Wires run through the middle of a robot joint. This part keeps them off the motor shaft, which spins round them at up to 3,000 rpm, and it carries the output's rotation back to a sensor at the far end.

Distances are from the inner face of the output flange, in mm.

1. Output flange: a Ø17 bore, 8 long, on the far side of that face. The part must stay fixed in it without screws and can't slip through.
2. Motor shaft: a Ø19 bore, to be cleared.
3. Ball bearing 17 × 23 × 4, from 141 to 145. It steadies the far end and must not be loaded endways.
4. Sensor hub: a Ø17.02 bore, clamped by set screws at 163.5, with a stop at 166.5.
5. A plug of 13 × 6.2 must pass through, beside wires of 2.

600 a year.

The plug sets the inside and the motor shaft the outside. A 14 mm bore passes the 13 mm plug with the thin wires beside it, and Ø18 leaves 0.5 mm to the spinning shaft. Drawn 6061 tube of 18 × 2 mm has both sizes, so only the ends are turned.

The flange end is Ø17.03 over 8 mm, which makes a press fit of 0.03 mm in the Ø17 bore. The step up to Ø18 is the shoulder that stops the tube at the right depth.

The far end is Ø16.99, so that bearing and sensor hub slide on. Its step lies at 140 mm, 1 mm short of the bearing, so the tube can't push on the bearing endways. The turned ends keep a wall of 1.5 mm.

The tube ends at 166 mm, just short of the hub's stop, which lets the hub be set to its distance. Overall length is 174 mm. Both mouths are chamfered for the wires.

The model, in FreeCAD:

```python
"""Large cable tube. The output flange's inner face lies at z = -84, and the sensor's end points toward +z."""

import FreeCAD as App
import Part
from FreeCAD import Vector

PRESS = 0.015  # on the radius of a pressed seat


class LARGE:
    """Base, shoulder and elbow."""
    web = -92
    out_ring = (-84, -64)  # size 32 strain wave unit
    tube_bearing_size = (17, 23, 4)
    tube_r, tube_wall = 9, 2
    brake_rear = 52
    neck_screw = 79.5


HUB_GRIP = 4.5


def half_section(*corners):
    """Half of a round piece, from corners (r, z); a third number is a chamfer."""
    at = [Vector(c[0], 0, c[1]) for c in corners]
    points = []
    for i, c in enumerate(corners):
        if len(c) == 3:
            before, after = at[i - 1], at[(i + 1) % len(at)]
            points.append(at[i] + (before - at[i]).normalize() * c[2])
            points.append(at[i] + (after - at[i]).normalize() * c[2])
        else:
            points.append(at[i])
    return Part.Face(Part.makePolygon(points + points[:1]))


def turned(section):
    return section.revolve(Vector(0, 0, 0), Vector(0, 0, 1), 360)


def tube_seat_r(j):
    """The cable tube's turned ends."""
    return j.tube_bearing_size[0] / 2


def hub_z(j):
    return j.brake_rear + 0.5


def tube_bore(j):
    return 2 * (j.tube_r - j.tube_wall)


def cable_tube_section(j):
    """Pressed into the output flange up to its shoulder; its far end runs in a bearing in the rotor's hub."""
    bore, seat, end = tube_bore(j) / 2, tube_seat_r(j), j.neck_screw + 2.5
    return half_section((bore, j.web, 0.4), (seat + PRESS, j.web, 0.3), (seat + PRESS, j.out_ring[0]), (j.tube_r, j.out_ring[0]), (j.tube_r, hub_z(j) + HUB_GRIP - 1),
                        (seat - 0.005, hub_z(j) + HUB_GRIP - 1), (seat - 0.005, end, 0.3), (bore, end, 0.4))


def make_cable_tube(j):
    return turned(cable_tube_section(j))


result = make_cable_tube(LARGE)
Part.show(result)
```
